Round the tilt drive of a welding positioner goes a cover, and this piece forms its top and two sides. All sizes are from the tilt axis and the outer face of the upright, which is 280 mm wide with a round top. The drive is 208 mm across near the upright, then a 130 mm square motor that ends 294 mm out. The upright has M5 threads 128 mm to each side, 22 and 189 mm below the axis. A separate end piece closes the cover: flat at 312 mm out down to 146 mm below the axis, sloping back to 131 mm out at 202 mm below, then running in to the upright. At the rear a socket panel 94 mm wide and 60 mm high, centred 128 mm below the axis, stands in the side, 118 mm from the axis. Spatter and knocks are usual. 200 a year.

I use 2 mm DC01 sheet, laser-cut, rolled over the top and bent at the flanges, which needs no press tool. An outside radius of 118 mm puts the sides flush with the socket panel and leaves 12 mm round the 208 mm drive.

The sides follow the end piece's line one sheet thickness inside it, so the end covers their edges and the corner can be seam-welded.

Flanges turn outward by 20 mm, where a driver reaches the four screws from outside. They start 7 mm below the axis, because the rolled top can't be flanged, and 2 mm reliefs part the two. The rear side has a notch 96 mm wide and 61 mm high, 1 mm clear of the panel. It splits that flange into two stretches, each with its own screw. The outer cut edges get a 0.3 mm break, since hands lift the cover off here.

The model, in build123d:

```python
"""Drive cover shell."""

from collections import namedtuple
from build123d import *

SHEET_BREAK = 0.3
CLEARANCE = {3: 3.4, 4: 4.5, 5: 5.5, 6: 6.6, 8: 9, 10: 11}
AXIS_Z = 460
SHEET_T, SHEET_R, RELIEF = 2, 2, 2
COVER_R, COVER_FLANGE, COVER_FLANGE_TOP, COVER_SCREW_X = 118, 20, -7, 128
DRIVE_COVER_D, DRIVE_COVER_DROP, DRIVE_COVER_KNEE, DRIVE_COVER_CHIN = 312, 202, 131, 146
COVER_GAP = 0.5                 # between a cover's floor and the upright
DRIVE_COVER_LINE = [(0, DRIVE_COVER_D), (-DRIVE_COVER_CHIN, DRIVE_COVER_D), (-DRIVE_COVER_DROP, DRIVE_COVER_KNEE), (-DRIVE_COVER_DROP, COVER_GAP)]
DRIVE_COVER_SCREWS = [(side * COVER_SCREW_X, y) for side in (1, -1) for y in (-22, -189)]
Socket = namedtuple("Socket", "shell flange span")              # MS3102 shell sizes 20 and 18; shell is the rear barrel
POWER_SOCKET = Socket(28.6, 38, 29.4)
ENCODER_SOCKET = Socket(25.4, 35, 27)
Panel = namedtuple("Panel", "y width height span sockets")      # sockets: kind, Y from the middle, Z
DRIVE_PANEL = Panel(-128, 94, 60, 68, [(POWER_SOCKET, -22, 36), (ENCODER_SOCKET, 23, 36)])
PANEL_GAP = 1
UP = (Align.CENTER, Align.CENTER, Align.MIN)


def skin_edges(sheet, first):
    """The cut edges round one side of a bent sheet: the face first, and all that run on from it without a corner."""
    skin, rim = [first], []
    for face in skin:
        for edge in face.edges():
            other = next(f for f in sheet.faces() if f != face and edge in f.edges())
            if face.normal_at(edge @ 0.5).get_angle(other.normal_at(edge @ 0.5)) > 45:
                rim.append(edge)
            elif other not in skin:
                skin.append(other)
    return rim


def beside(line, gap):
    """The polyline that runs gap to the left of another."""
    ways = [(Vector(*b) - Vector(*a)).normalized() for a, b in zip(line, line[1:])]
    lefts = [Vector(-way.Y, way.X) for way in ways]
    shifts = [(a + b) / (1 + a.dot(b)) for a, b in zip(lefts[:1] + lefts, lefts + lefts[-1:])]
    return [(x + gap * shift.X, y + gap * shift.Y) for (x, y), shift in zip(line, shifts)]


def rounded(plane, points, radii):
    """A polygon on a plane; radii maps the number of a corner to its radius."""
    with BuildSketch(plane) as shape:
        Polygon(*points, align=None)
        for k, radius in radii.items():
            fillet(shape.vertices().sort_by_distance((*points[k], 0))[0], radius)
    return shape.sketch


def bent_section(plane, line, thickness, radius):
    """Bent sheet, lying to the left of a line that only turns left."""
    count = len(line)
    radii = {k: radius + thickness for k in range(1, count - 1)} | {count + k: radius for k in range(1, count - 1)}
    return rounded(plane, line + beside(line, thickness)[::-1], radii)


def panel_notch(panel):
    return panel.y - panel.width / 2 - PANEL_GAP, panel.y + panel.width / 2 + PANEL_GAP, panel.height + PANEL_GAP


def shell_side(line):
    """The outline (Y, Z) of a shell's straight side, which its end plate closes."""
    inner = beside(line, SHEET_T)
    return inner[:-1] + [(inner[-1][0], 0), (0, 0)]


def shell_flanges(line, panel, rear):
    """The stretches (Y from, Y to) of a side that carry a flange; at the rear the socket panel parts them."""
    bottom, (low, high, _) = shell_side(line)[-2][0], panel_notch(panel)
    return [(bottom, low), (high, COVER_FLANGE_TOP)] if rear else [(bottom, COVER_FLANGE_TOP)]


BEND_ZONE = SHEET_T + SHEET_R + RELIEF
line = DRIVE_COVER_LINE
panel = DRIVE_PANEL
rear = 1
screws = DRIVE_COVER_SCREWS

side, (low, high, notch) = shell_side(line), panel_notch(panel)
inner_r = COVER_R - SHEET_T
with BuildPart() as part:
    with BuildSketch():
        Circle(COVER_R)
        Circle(inner_r, mode=Mode.SUBTRACT)
        split(bisect_by=Plane.XZ, keep=Keep.BOTTOM)
    extrude(amount=side[0][1])
    for x in (inner_r, -COVER_R):
        extrude(rounded(Plane.YZ.offset(x), side, dict.fromkeys(range(1, len(line) - 1), SHEET_R)), SHEET_T, dir=(1, 0, 0))
    with Locations((0, COVER_FLANGE_TOP + RELIEF, 0)):
        Box(3 * COVER_R, AXIS_Z, BEND_ZONE, align=(Align.CENTER, Align.MAX, Align.MIN), mode=Mode.SUBTRACT)
    with Locations((rear * COVER_R, (low + high) / 2, 0)):      # room for the socket panel
        Box(COVER_R, high - low, notch, align=UP, mode=Mode.SUBTRACT)
    for way in (1, -1):
        for start, end in shell_flanges(line, panel, way == rear):
            across = Plane((0, start, 0), x_dir=(way, 0, 0), z_dir=(0, -way, 0))
            extrude(bent_section(across, [(inner_r, BEND_ZONE), (inner_r, 0), (COVER_R + COVER_FLANGE, 0)], SHEET_T, SHEET_R), end - start, dir=(0, 1, 0))
    chamfer(skin_edges(part, part.faces().sort_by(SortBy.AREA)[-1]), SHEET_BREAK)
    with Locations(*screws):
        Hole(CLEARANCE[5] / 2)

result = part.part
```
